Needed: 720 a year of the piece that carries the outer bearing of a crawler's wheel axle and keeps sewage out of the hull.

All distances run outward from the hull's side face, along the axle.
- The hull has a 44 mm bore, 4.5 mm deep, to centre and seal in, with four M4 threads at ±10 mm along the hull and ±28.2 mm in height.
- Bearing 6003 (17 × 35 × 10 mm) sits from 9 to 19 mm and goes in from the hull side. Its outer ring needs a stop on the outside.
- The shaft beyond it is 17 mm, hardened, at 44 rpm.
- The wheel turns around the part: 74 mm clear inside from 7 mm outward, with its web at 32 mm.
- Bearing load up to 1.2 kN radial and 95 N axial.
- Gas at 0.7 bar inside; water at up to 1 bar with grit outside.

Pressure can come from either side, and a lip seal holds well only one way. So two pressure-type 17 × 28 × 5 seals stand back to back on a 1.5 mm web, and each is pushed onto the web by the pressure it faces. Grease fills the space between them.

Everything is round, so the part is turned from 6061-T6. Spigot and bearing seat are cut in one chucking, which keeps the axle square to the hull. The 35 mm bore runs from the inner end to a shoulder at 19 mm, where the bearing stops. The 43.96 mm spigot carries an O-ring groove.

The flange is 76 mm across to surround the screws and 4 mm thick, so its edge stays 3 mm clear of the wheel rim at 7 mm. The barrel is 44 mm outside, well within the wheel's 74 mm, and ends at 31 mm, 1 mm short of the web.

The model, in build123d:

```python
"""Axle carrier.

z runs outward along the axle from the hull's middle plane, so the hull's side face is at z = 61; x lies along the hull, y in height.
"""

from build123d import *

def grid(us, vs):
    return [(u, v) for u in us for v in vs]


CLEARANCE = {2: 2.4, 2.5: 2.9, 3: 3.4, 4: 4.5, 5: 5.5, 6: 6.6}  # ISO 273, medium
CAP_HEAD = {2: 3.8, 2.5: 4.5, 3: 5.5, 4: 7, 5: 8.5, 6: 10}  # ISO 4762
LEAD_IN = 0.5
CENTRE = [(0, 0)]
HULL_X = 61
SCREW_ROWS = (-28.2, 28.2)
CARRIER_SCREWS = grid((-10, 10), SCREW_ROWS)
OUTER_BEARING_X = 70
SEAL_W, AXLE_WEB = 5, (85.5, 87)
CARRIER_BORE, CARRIER_END = 35, AXLE_WEB[1] + SEAL_W
AXLE_CARRIER = [(CARRIER_BORE / 2, 56.6, -LEAD_IN), (21.98, 56.6, -LEAD_IN), (21.98, 57.8), (20.85, 57.8), (20.85, 59.9), (21.98, 59.9), (21.98, HULL_X),
                (38, HULL_X), (38, 65, -1), (22, 65), (22, CARRIER_END, -1), (14, CARRIER_END, -LEAD_IN), (14, AXLE_WEB[1]), (11, AXLE_WEB[1]),
                (11, AXLE_WEB[0]), (14, AXLE_WEB[0]), (14, OUTER_BEARING_X + 10, -LEAD_IN), (CARRIER_BORE / 2, OUTER_BEARING_X + 10)]
CARRIER_FACE_X = 65
WAYS = {"x": Vector(1, 0, 0), "y": Vector(0, 1, 0), "z": Vector(0, 0, 1)}


def plane(axis, at):
    """The sketch plane across an axis: (u, v) are (y, z), (x, z) or (x, y)."""
    return {"x": Plane.YZ.offset(at), "y": Plane.XZ.offset(-at), "z": Plane.XY.offset(at)}[axis]


def way(face):
    return WAYS[face[1]] * (1 if face[0] == "+" else -1)


def seats(face, at, points=CENTRE):
    """Places on a face such as "+x", each with its z pointing out of that face."""
    across = plane(face[1], at)
    return [Plane(across.from_local_coords(p), x_dir=across.x_dir, z_dir=way(face)).location for p in points]


def outline(corners):
    with BuildSketch() as sketch:
        Polygon(*[c[:2] for c in corners], align=None)
        for u, v, size in (c for c in corners if len(c) > 2 and c[2]):
            corner = sketch.vertices().sort_by_distance((u, v, 0))[0]
            if size > 0:
                fillet(corner, size)
            else:
                chamfer(corner, -size)
    return sketch.sketch


def turn(profile, mode=Mode.ADD):
    revolve(Plane.XZ * outline(profile), Axis.Z, mode=mode)


def hole(places, *steps):
    """A stepped hole at each place, from its (diameter, depth) corners."""
    corners = [(0, steps[0][1]), *steps, (0, steps[-1][1])]
    tool = Solid.revolve(Face(Wire.make_polygon([(d / 2, 0, -depth) for d, depth in corners])), 360, Axis.Z)
    with Locations(*places):
        add(tool, mode=Mode.SUBTRACT)


def screw_holes(places, d, depth, head_room=0, sunk=False):
    """Clearance holes under the seats of screws, with a counterbore above them or a countersink."""
    clear, head = CLEARANCE[d], CAP_HEAD[d] + 0.6
    if sunk:
        mouth = [(2.24 * d, 0), (clear, (2.24 * d - clear) / 2)]  # ISO 10642
    else:
        mouth = ([(head, -head_room), (head, 0)] if head_room else []) + [(clear, 0)]
    hole(places, *mouth, (clear, depth))


with BuildPart() as carrier:
    turn(AXLE_CARRIER)  # bearing 6003, shaft seals 17 x 28
    screw_holes(seats("+z", CARRIER_FACE_X, CARRIER_SCREWS), 4, CARRIER_FACE_X - HULL_X)

result = carrier.part
```
